Two rear wheels of a child's suitcase turn freely, one on each side of a plastic body. We need what they turn on. Distances are from the middle of the case.

- On each side the body offers two walls to rest in: one from 95.5 to 98.5 mm, the other from 111.6 to 115.2 mm. The space between the two sides is free.
- The hubs lie from 117.5 to 145.5 mm and will be bored to suit.
- The flat tread ends at 144.5 mm. A kerb can put 190 N there, on one wheel.
- Bought push-on caps, stocked for 6, 8 and 10 mm, sit with their mouths at 147.3 mm. They need 3.4 to 4.7 mm of metal inside them.
- Rain and road dirt; 30,000 a year.

One straight rod through both sides carries the wheels' overhang in bending, so the plastic walls aren't prised open as they would be by two short stubs.

The kerb load acts 31 mm from the middle of the outer wall, which gives 190 × 31 = 5,890 N mm. In an 8 mm rod that is 117 MPa, well within C45 steel. A 6 mm rod would see 278 MPa and bend about three times as far, so I take 8 mm.

The length is 303 mm, which puts 4.2 mm into each cap. Bright bar needs no turning: it is straightened, cut and given 0.6 mm chamfers at both ends, so that the caps start easily. Zinc plating keeps off the rust.

The part in CadQuery (millimetres):

```python
"""Axle, along z from one end at z = 0; the middle of the case is at z = 151.5."""

import cadquery as cq

WHEEL_X = 121.5
AXLE_D = 8
HUB_OUT = 24
WASHER_M8 = (8.4, 16, 1.6)
AXLE_CAP_X = WHEEL_X + HUB_OUT + WASHER_M8[2] + 0.2
AXLE_LENGTH, AXLE_POINT = 2 * (AXLE_CAP_X + 4.2), 0.6
d = AXLE_D
length = AXLE_LENGTH
point = AXLE_POINT

result = (
    cq.Workplane("XY")
    .circle(d / 2)
    .extrude(length)
    .faces("<Z or >Z")
    .edges()
    .chamfer(point)
)
```
